Two chain wheels run in a narrow oil bath, 25 m under water. This piece is the front and the top of that bath.

Datum: the lower wheel's axis; y rearward, z up. The chain sweeps 54 mm round the lower wheel, and 54 mm round an upper wheel at (22, 218), which can be set 7 mm higher.

The piece stands between a mild steel end plate and a flange, 41 mm apart, whose front edge lies at y −65 and top edge at z 302. The rear wall, 4 mm thick, meets it at the top rear corner, (105, 302), and again in front at z −22.

Oil is filled in at z 225, and its level is checked at z 3, both from the front. The plugs are M10 × 1, with sealing washers 20 mm across. Water presses with up to 0.3 MPa in the test. Make 40 a year.

Water pressure hardly loads so narrow a wall. Over 41 mm a 4 mm sheet sees 0.3 × 41² / (2 × 4²) = 16 MPa. The plugs decide the thickness instead: 4 mm gives an M10 × 1 thread four turns.

I cut a strip 41 mm wide from S235 by laser and fold it once, at 5 mm inside radius, so the top front corner needs no weld. It welds to the plate and flange, which are of the same steel, and is painted.

The front leg is 324 mm long and ends at z −22, against the rear wall's end. The top leg is 166 mm long and stops 0.2 mm short of the rear wall's inner face, so that it fits without grinding. The inside of the front lies at y −61, 7 mm clear of the chain.

The two plug holes lie 18 mm from the flange's edge, which leaves the 20 mm washers a flat seat. They are tapped in a jig.

The model, in OpenSCAD:

```openscad
// Case front, drawn in side view from the lower wheel's axis: x here is the brief's y (rearward), y is its z (up), and z runs across the width, from the flange at 0 to the end plate at 41.

$fn = 96;
eps = 0.01;

PLUG = 10;
HOOD_BEND = 5;
CASE = [[-65, 302], [105, 302], [126, 15], [54, -65], [-65, -65]];  // front and foot stand a little out, for a sealing land beside the chain
CASE_T = 4;
CASE_W = 41;
CASE_SEAM = -22;
CASE_BOLT_X = 23;
CASE_BOLT_Z = [3, 225];  // the oil's level, and its filler

CASE_FRONT = [[CASE[1][0] - CASE_T - 0.2, CASE[1][1]], CASE[0], [CASE[0][0], CASE_SEAM]];

// Points on an arc about c, from angle a to angle b.
function arc(c, r, a, b, n = $fn / 4) =
    [for (i = [0 : n]) c + r * [cos(a + (b - a) * i / n), sin(a + (b - a) * i / n)]];

// The section of a sheet that runs back from the top's end, round the bend and down,
// with its outer face on the line and the inside radius r.
module strip(line, t, r) {
    bend = line[1] + [r + t, -r - t];
    polygon(concat(
        [line[0]],
        arc(bend, r + t, 90, 180),
        [line[2], line[2] + [t, 0]],
        arc(bend, r, 180, 90),
        [line[0] - [0, t]]
    ));
}

module case_front() {
    difference() {
        linear_extrude(CASE_W)
            strip(CASE_FRONT, CASE_T, HOOD_BEND);
        for (z = CASE_BOLT_Z)
            translate([CASE[0][0] - eps, z, CASE_W - CASE_BOLT_X])
                rotate([0, 90, 0])
                    cylinder(d = PLUG, h = CASE_T + 2 * eps);
    }
}

case_front();
```
